Rain and hose water must not get behind the camera window of a robotic mower. The gasket we need lies between the window's bezel and the panel that carries it.

All positions count from the middle of the window, seen from the front, x to the right and y up.
- The bezel's back is 127 × 43 mm with 15 mm corners. A flat circuit board lies flush in it.
- The camera's nose passes through the middle: 84 × 18 mm, 5 mm corners.
- Two collars on the panel, 6.2 mm across at x = ±53, hold bezel and panel 1 mm apart. The screws run through them.
- Two insulated cores, 1.5 mm thick, pass at (47.4, −9.5) and (51.6, −9.5).
- The panel is open round the nose, 86 × 20 mm, and round the two cores, 9 × 8 mm with its middle at (49.5, −9.5).

The bezel is thin plastic and must not be bent by the seal. Quantity: 5,000 a year.

A flat gap with several things passing through it suits a sheet gasket. Closed-cell foam seals at a light squeeze, so it does not bend the bezel, and it takes up no water.

The sheet is 1.5 mm thick and the collars stop the bezel at 1 mm. The squeeze is thus a third, however hard the screws are driven.

The outline matches the bezel's back. The window in it is 83.4 × 17.4 mm, 0.3 mm a side smaller than the camera's nose, so the foam hugs the nose and seals there too. The holes for the two cores are 1 mm, 0.25 mm a side smaller than the cores, so that the foam grips them as it does the nose. Holes of the cores' own size, 1.5 mm, would not seal: the panel is open behind them, so the foam there is not squeezed and water could creep in along the cores. The holes round the collars are 6.5 mm: foam caught on a collar would hold the bezel off its stop.

At least 3.2 mm of foam remains between neighbouring holes. A steel-rule die cuts everything in one stroke.

The part in OpenSCAD (millimetres):

```openscad
// Camera gasket. Closed-cell foam that shuts the bezel from behind; it hugs the camera's nose and the two cores

$fn = 96;

SIDES = [1, -1];  // right, left, seen from the front
BEZEL = [127, 43, 15];
BEZEL_SCREWS = 53;  // each side of the middle
CAMERA_GASKET = 1.5;
SMALL_BOSS = 6.2;
FRONT_LIGHT_LEAD = [49.5, -9.5];
CORE_PITCH = 4.2;
CAMERA_NOSE = [84, 18, 5];

GASKET_WINDOW = [CAMERA_NOSE[0] - 0.6, CAMERA_NOSE[1] - 0.6, CAMERA_NOSE[2]];

// size is [width, length, radius]
module oblong(size) {
    offset(r = size[2])
        square([size[0] - 2 * size[2], size[1] - 2 * size[2]], center = true);
}

linear_extrude(CAMERA_GASKET)
    difference() {
        oblong(BEZEL);
        oblong(GASKET_WINDOW);
        for (side = SIDES) {
            translate([side * BEZEL_SCREWS, 0])
                circle(d = SMALL_BOSS + 0.3);
            translate([FRONT_LIGHT_LEAD[0] + side * CORE_PITCH / 2, FRONT_LIGHT_LEAD[1]])
                circle(d = 1);  // the cores are 1.5 thick
        }
    }
```
